Each flapping drive of a 22 g flyer has seven small bearings for 1.2 mm shafts, and one design should serve them all. There are two drives in a craft and ten craft a year, so 140 pieces.

The seats are plain 2.0 mm holes, some in a laminate plate 0.8 mm thick, others in a printed nylon floor 1.0 mm thick. Next to the plate a gear runs only 0.3 mm off the surface, and the bearing must also set that gear's end play.

The hardest-worked one takes 17 N at the peak, on a wing pivot that rocks through 80° up to 24 times a second. Others carry a lightly loaded shaft at up to 6,900 rpm. Grease is allowed and is renewed every ten flights. Wherever a gear runs beside a bearing, the shaft is put in from the gear's side. The other two are the lower bearings of the wing pivots, in the floor: a collar runs under them, and the pivot, its tip chamfered 0.1 mm, comes down from above.

Acetal is the choice, because bronze would weigh six times as much and the grease is there anyway. Bore and seat are turned in one chucking, so they run true to each other.

The shank is 2.03 mm, a 0.03 mm press in its seat, and 0.8 mm long, so it doesn't stand out of the thinner plate. A 2.6 mm flange, 0.25 mm thick, keeps it from pushing through and leaves the gear 0.05 mm of end play.

The bore is 1.25 mm. Pressing closes it a little, so it is sized again in place. At the flange a 0.15 mm chamfer keeps some grease and, beside a gear, guides the shaft in. On the two lower wing bearings the flange faces the collar, so the pivot enters at the shank's plain end, led by its own chamfer.

That leaves 0.9 mm of bearing length: 17 N / (1.2 x 0.9) is 16 MPa. This is high for acetal and only acceptable with the grease, which makes the ten-flight service a condition.

CAD program (CadQuery, mm):

```python
"""Bush. The flange's seat lies on z = 0, the shank above it. Beside a gear the shaft comes in at the flange, whose chamfer also keeps the grease."""

import cadquery as cq

PLAY = 0.05  # running fits and glue gaps, on the diameter
LEAD_IN, FINE_LEAD_IN, FINE_BORE = 0.3, 0.15, 2.5  # a bore under 2.5 takes the fine one, and its pin brings the rest
PIVOT_D = 1.2
RETAINER_T = 0.8
BUSH_D = 2.0
BUSH_PRESS = 0.03
FLANGE_T, FLANGE_LIP = 0.25, 0.3


def lead_in(diameter):
    return FINE_LEAD_IN if diameter < FINE_BORE else LEAD_IN


outer = BUSH_D
shaft = PIVOT_D
length = RETAINER_T
flange = FLANGE_T

bush = (
    cq.Workplane("XY")
    .circle((outer + BUSH_PRESS) / 2)
    .extrude(length)
    .faces(">Z")
    .edges()
    .chamfer(0.1)
    .union(cq.Workplane("XY").circle(outer / 2 + FLANGE_LIP).extrude(-flange))
    .faces(">Z")
    .workplane(origin=(0, 0, length))
    .hole(shaft + PLAY)
    .faces("<Z")
    .edges(cq.selectors.RadiusNthSelector(0))
    .chamfer(lead_in(shaft + PLAY))
)

result = bush
```
